A blind-mate connector has to float on the back of a battery case, and four of these hold it. Take the outside of the case wall as zero.

The wall is 1 mm thick, with an M4 nut clinched into a 5.4 mm hole from behind; its thread ends 3 mm in. The connector's flange is 6 mm deep overall and has 9.3 mm holes. It must shift 1.4 mm any way across and yield 6 mm towards the wall, starting from rest against the screw. Springs hold it outward with 94 N, and parting the connector adds 80 N, shared by the four. Before tightening, the free springs hold the flange's outer face 24 mm from the wall; the thread must already catch there.

No obstacle lies within 8 mm of the hole's centre, nor behind the wall until 17 mm in. The screws must not work loose over five years indoors. 80,000 a year.

The float fixes the shoulder: 9.3 less twice 1.4 leaves 6.5 mm. Its length is the flange's 6 mm plus 6 mm of yield, so 12 mm, and it seats on the wall to set that gap without any adjustment.

The head is 12.7 mm across. With the flange shifted fully, the hole's far edge lies 6.05 mm from the screw's axis, and the head still covers it by 0.3 mm.

Below the shoulder come a 1 mm neck of 3.1 mm and 15 mm of M4 thread. With the flange 24 mm out, the tip reaches 28 − 24 = 4 mm past the wall's face, right through the nut, so the screws themselves pull the springs down.

Load is small: (94 + 80) / 4 = 44 N on a 7.5 mm² neck is 6 MPa. Soft cold-heading steel will do, headed, thread rolled and nickel plated, which suits 80,000 a year. A 1.8 mm slot drives it, and a locking patch on the first 4 mm of thread below the neck keeps it tight. It must sit there: once the shoulder seats, the tip is 16 mm in and only the first 3 − 1 = 2 mm of thread are still in the nut, so a patch near the tip would have passed right through.

The model, in FreeCAD:

```python
"""Shoulder screw, head up; z = 0 is the underside of the head, and the outside of the wall is z = -12."""

import FreeCAD as App
import Part
from FreeCAD import Vector

HEAD_D = 12.7
HEAD_H = 4.5
HEAD_EDGE = 0.5
SLOT_W = 1.8
SLOT_DEPTH = 2
SHOULDER_D = 6.5
THREAD_D = 4
THREAD_L = 16
NECK_D = 3.1
NECK_L = 1
YIELD = 6
BASE_H = 6
SHOULDER_L = YIELD + BASE_H

head = Part.makeCylinder(HEAD_D / 2, HEAD_H - HEAD_EDGE)
head_edge = Part.makeCone(
    HEAD_D / 2, HEAD_D / 2 - HEAD_EDGE, HEAD_EDGE, Vector(0, 0, HEAD_H - HEAD_EDGE)
)
shoulder = Part.makeCylinder(SHOULDER_D / 2, SHOULDER_L, Vector(0, 0, -SHOULDER_L))
neck = Part.makeCylinder(NECK_D / 2, NECK_L, Vector(0, 0, -SHOULDER_L - NECK_L))
thread = Part.makeCylinder(
    THREAD_D / 2, THREAD_L - NECK_L, Vector(0, 0, -SHOULDER_L - THREAD_L)
)
slot = Part.makeBox(
    2 * HEAD_D, SLOT_W, SLOT_DEPTH, Vector(-HEAD_D, -SLOT_W / 2, HEAD_H - SLOT_DEPTH)
)

screw = head.multiFuse([head_edge, shoulder, neck, thread]).cut(slot).removeSplitter()

result = screw
Part.show(result)
```
